This is the left side of a toy digger's cab. Lengths run forward from the cab's turning axis, heights up from the floor's top, widths from the middle plane.

- The outer face stands at 37.5 mm.
- The floor is 0.8 mm sheet, with slots of 3.3 × 0.85 mm at −72, −28 and 17 mm under the wall.
- The rear wall's flange lies outside this wall, from −85 to −81 mm. The front wall's flange lies outside it too, from 26 to 30 mm.
- The roof has a flat edge flange with its underside at 48 mm. It reaches out to 38.8 mm, and its soft edge beyond can still be formed.
- Only the two side walls hold the roof. A child lifts the 0.7 kg toy by it.
- The wall should show a door in relief. No sharp edge may be left at the eave.
- 30,000 a year.

Lifting by the roof puts 3.5 N through this wall, so the joints at its top and foot matter more than its thickness. It is 0.35 mm DC01 steel, blanked, then embossed and flanged in one stroke, trimmed and enamelled.

At the foot, three tabs 3 mm wide pass the floor and are bent inward under it. They carry about 1 MPa in tension. At the top, a flange turns outward under the roof's flange. The two edges are rolled up together, which locks the roof along 106 mm and hides both raw edges. This flange runs from −80.5 to 25.5 mm, clear of the laps of the rear and front walls.

The door, 24 × 37 mm at its base, stands out by 0.8 mm with sloped sides that the press can form. A bead of the same height stiffens the foot between the tabs.

CAD program (CadQuery, mm):

```python
"""Left wall, as fitted. X runs to the rear from the cab's turning axis, Y up from the floor's top, Z outward from the wall's outer face."""

from math import cos, radians, sin
import cadquery as cq

TIN = 0.35
PLATE = 0.8
TAB_W = 3
TAB_LEG = 1.6
CAB_REAR = -85
CAB_FRONT = 30
LAP = 4
EAVE = 48
SEAM = 1.3
EMBOSS = 0.8
DOOR = (-50.5, 22.5)
DOOR_SIZE = (24, 37)
BEAD_R = 2
BEAD_Z = 2.2
WALL_CURL = 210
SIDE_TABS = (-72, -28, 17)


def polar(center, r, angle):
    """The point at an angle on a circle."""
    return (center[0] + r * cos(radians(angle)), center[1] + r * sin(radians(angle)))


def tab(x):
    """A tab that passes a sheet and is then bent over it."""
    r = TIN / 2
    center = (r - PLATE, -TIN - r)
    end = center[1] - TAB_LEG
    return (
        cq.Workplane("YZ", origin=(x, 0, 0))
        .moveTo(0, -TIN)
        .lineTo(0, 0)
        .lineTo(center[0], 0)
        .threePointArc(polar(center, r + TIN, 135), polar(center, r + TIN, 180))
        .lineTo(-PLATE - TIN, end)
        .lineTo(-PLATE, end)
        .lineTo(-PLATE, center[1])
        .threePointArc(polar(center, r, 135), polar(center, r, 90))
        .close()
        .extrude(TAB_W / 2, both=True)
    )


def bead(inset, hand):
    """A rib with round ends, pressed out along the foot of a wall."""
    r = BEAD_R - inset
    half = (CAB_FRONT - CAB_REAR) / 2 - LAP - BEAD_R
    middle = hand * (CAB_REAR + CAB_FRONT) / 2
    rib = (
        cq.Workplane("XY", origin=(middle, BEAD_Z, EMBOSS - BEAD_R))
        .moveTo(-half - r, 0)
        .threePointArc(polar((-half, 0), r, 135), (-half, r))
        .lineTo(half, r)
        .threePointArc(polar((half, 0), r, 45), (half + r, 0))
        .close()
        .revolve(360, (0, 0, 0), (1, 0, 0))
    )
    above = cq.Workplane("XY", origin=(middle, BEAD_Z, -inset)).box(
        200, 10, 5, centered=(True, True, False)
    )
    return rib.intersect(above)


def door(inset, hand):
    """The raised door, with sloping sides."""
    return (
        cq.Workplane("XY", origin=(hand * DOOR[0], DOOR[1], -inset))
        .sketch()
        .rect(DOOR_SIZE[0] - inset / 2, DOOR_SIZE[1] - inset / 2)
        .vertices()
        .fillet(1.6)
        .finalize()
        .extrude(EMBOSS, taper=52)
    )


def seam(start, length):
    """The flange that turns outward at the eave and is rolled up with the roof's."""
    foot = (EAVE - 3 * TIN, 2 * TIN)
    curl = (EAVE - 2 * TIN, SEAM)
    return (
        cq.Workplane("YZ", origin=(start, 0, 0))
        .moveTo(EAVE - 1.5, -TIN)
        .lineTo(foot[0], -TIN)
        .threePointArc(polar(foot, 3 * TIN, -45), polar(foot, 3 * TIN, 0))
        .lineTo(EAVE, SEAM)
        .threePointArc(polar(curl, 2 * TIN, WALL_CURL / 2), polar(curl, 2 * TIN, WALL_CURL))
        .lineTo(*polar(curl, TIN, WALL_CURL))
        .threePointArc(polar(curl, TIN, WALL_CURL / 2), polar(curl, TIN, 0))
        .lineTo(EAVE - TIN, foot[1])
        .threePointArc(polar(foot, 2 * TIN, -45), polar(foot, 2 * TIN, -90))
        .lineTo(EAVE - 1.5, 0)
        .close()
        .extrude(length)
    )


hand = -1

rear, front = hand * (CAB_REAR + 1.2), hand * (CAB_FRONT - 1.2)
seam_rear, seam_front = hand * (CAB_REAR + LAP + 0.5), hand * (CAB_FRONT - LAP - 0.5)

wall = (
    cq.Workplane("XY", origin=(front, 0, -TIN))
    .box(rear - front, EAVE - 1.5, TIN, centered=False)
    .union(seam(seam_front, seam_rear - seam_front))
    .union(door(0, hand))
    .union(bead(0, hand))
    .cut(door(TIN, hand))
    .cut(bead(TIN, hand))
)
for x in SIDE_TABS:
    wall = wall.union(tab(hand * x))

result = wall
```
